- Closes the underside of a robot's equipment box. Ten a year; spray from below.
- Datum: box centre; x forward, y to the left, mm.
- Walls inside: x ±548, y ±393.
- Supports: rails at y ±256, x −548 to −178 and 217 to 455; brackets at y ±229 between them; cross beams at x ±100.
- Hull: walls at y ±223 to ±235, from the rear to x −178, rise through the floor. Motors stand between them. A lip at x −203 to −175 joins them, with M4 screws at x −193, y ±55 and ±165.
- M5: (±265, ±388), (±543, ±280), (0 and ±452, ±385.5).
- M6: (−520, −400, −280 and 442, ±256), (−159 and 193, ±229), (±100, ±122).
- Standoffs, 4.2 mm: (266 and 354, ±84), (310, ±30). Gland, 20 mm: (385, 110).
- Load: the heavy equipment stands over the supports. The walls, the lid and what they carry, about 20 kg, stand on the floor's edge, on posts and cleats at the M5 holes.

Since the heavy equipment stands over rails, brackets and beams, the floor mainly has to seal, and to carry the walls and lid on its edge. One 2.5 mm sheet of 5052, 1,096 × 786 mm, does that without a joint. It stays flat over the supports, which stiffen it. The posts stand up to 117 mm outside the rails. With 10 kg on each side, borne only along the 608 mm of rail there, the edge sags about 0.9 mm and the sheet is bent to 18 MPa. A jolt of 3 g makes that 54 MPa, and 5052-H32 yields at about 160 MPa.

The rear is cut out for the hull and its motors. Between the hull walls a tongue reaches back to x −203 and lies on the lip, so the edge there is screwed down and sealed. All round the hull walls the cut keeps 0.3 mm for sealant, narrow enough to fill and wide enough to lower the floor over them.

All 41 holes are laser-cut in the same pass as the outline, so posts, trays and board line up without marking out. The M6 holes are 6.6 mm and the M5 holes 5.5 mm, which lets the screws find their threads in the parts below and above. The outer corners have a 4 mm radius. Powder coating protects the underside.

The model, in CadQuery:

```python
"""Floor. Open over the hull; a tongue between the hull sides lies on the pan's lip."""

import cadquery as cq

CLEAR = {3: 3.4, 4: 4.5, 5: 5.5, 6: 6.6, 8: 9.0, 10: 11.0, 12: 13.0, 16: 17.0}
PLATE_T = 6
BOX_X = 550
BOX_Y = 395
SKIN_T = 2
DECK_T = 2.5
SEAM_X = 265
SEAM_Y = 280
CLEAT_X = 452
POST_T = 10
CLEAT_SECTION = 15
HULL_Y = 235
HULL_T = 12
HULL_FRONT = -178
PAN_T = 3
PAN_LIP = 28
LAP_SCREWS = (-165, -55, 55, 165)
SEALANT = 0.3
RAIL = 30
RAIL_Y = HULL_Y + PLATE_T + RAIL / 2
CROSS_RAIL_X, FLOOR_SCREWS_X = 100, (-520, -400, -280)
HULL_INSIDE = HULL_Y - HULL_T
RADAR_GLAND = (385, 110)
GLAND_D = 20
PILLAR_Y = 122
TRAY_RAIL_X = 442
TRAY_BRACKET_X = (-159, 193)
BOARD_X = 310
BOARD_HOLES = [(x, y) for x in (-44, 44) for y in (-84, 84)] + [(0, -30), (0, 30)]


def corners(w, h=None, at=(0, 0)):
    """The four corners of a rectangle."""
    return [(at[0] + a * w / 2, at[1] + b * (h or w) / 2) for a in (-1, 1) for b in (-1, 1)]


def holes(body, d, points):
    """Through holes along z."""
    return body.faces(">Z").workplane(origin=(0, 0, 0)).pushPoints(points).hole(d)


EDGE_Y = HULL_Y - HULL_T / 2
LIP_X = HULL_FRONT + PAN_T - PAN_LIP
LIP_HOLES = [(LIP_X + 10, y) for y in LAP_SCREWS]
POST_INSET, CLEAT_INSET = SKIN_T + POST_T / 2, SKIN_T + CLEAT_SECTION / 2
POSTS = [(x, s * (BOX_Y - POST_INSET)) for s in (-1, 1) for x in (-SEAM_X, SEAM_X)] + [(s * (BOX_X - POST_INSET), y) for s in (-1, 1) for y in (-SEAM_Y, SEAM_Y)]
CLEATS = [(x, s * (BOX_Y - CLEAT_INSET)) for s in (-1, 1) for x in (-CLEAT_X, 0, CLEAT_X)]
FLOOR_SCREWS = [(x, s * RAIL_Y) for s in (-1, 1) for x in FLOOR_SCREWS_X]
TRAY_RAIL_SCREWS, TRAY_BRACKET_SCREWS = [(TRAY_RAIL_X, s * RAIL_Y) for s in (-1, 1)], [(x, s * EDGE_Y) for s in (-1, 1) for x in TRAY_BRACKET_X]
TRAY_SCREWS = TRAY_RAIL_SCREWS + TRAY_BRACKET_SCREWS
PILLARS = corners(2 * CROSS_RAIL_X, 2 * PILLAR_Y)
STANDOFF_D = 4.2

x, y = BOX_X - SKIN_T, BOX_Y - SKIN_T
notch = [(-x, HULL_Y + SEALANT), (HULL_FRONT + SEALANT, HULL_Y + SEALANT), (HULL_FRONT + SEALANT, HULL_INSIDE - SEALANT), (LIP_X, HULL_INSIDE - SEALANT)]
floor = (
    cq.Workplane("XY")
    .polyline([(-x, -y), (x, -y), (x, y), (-x, y), *notch, *[(u, -v) for u, v in notch[::-1]]])
    .close()
    .extrude(DECK_T)
    .edges("|Z and (<Y or >Y)")
    .fillet(4)
)
floor = holes(floor, CLEAR[4], LIP_HOLES)
floor = holes(floor, CLEAR[5], POSTS + CLEATS)
floor = holes(floor, CLEAR[6], FLOOR_SCREWS + TRAY_SCREWS + PILLARS)
floor = holes(floor, STANDOFF_D, [(BOARD_X + u, v) for u, v in BOARD_HOLES])
floor = holes(floor, GLAND_D + 0.3, [RADAR_GLAND])

result = floor
```
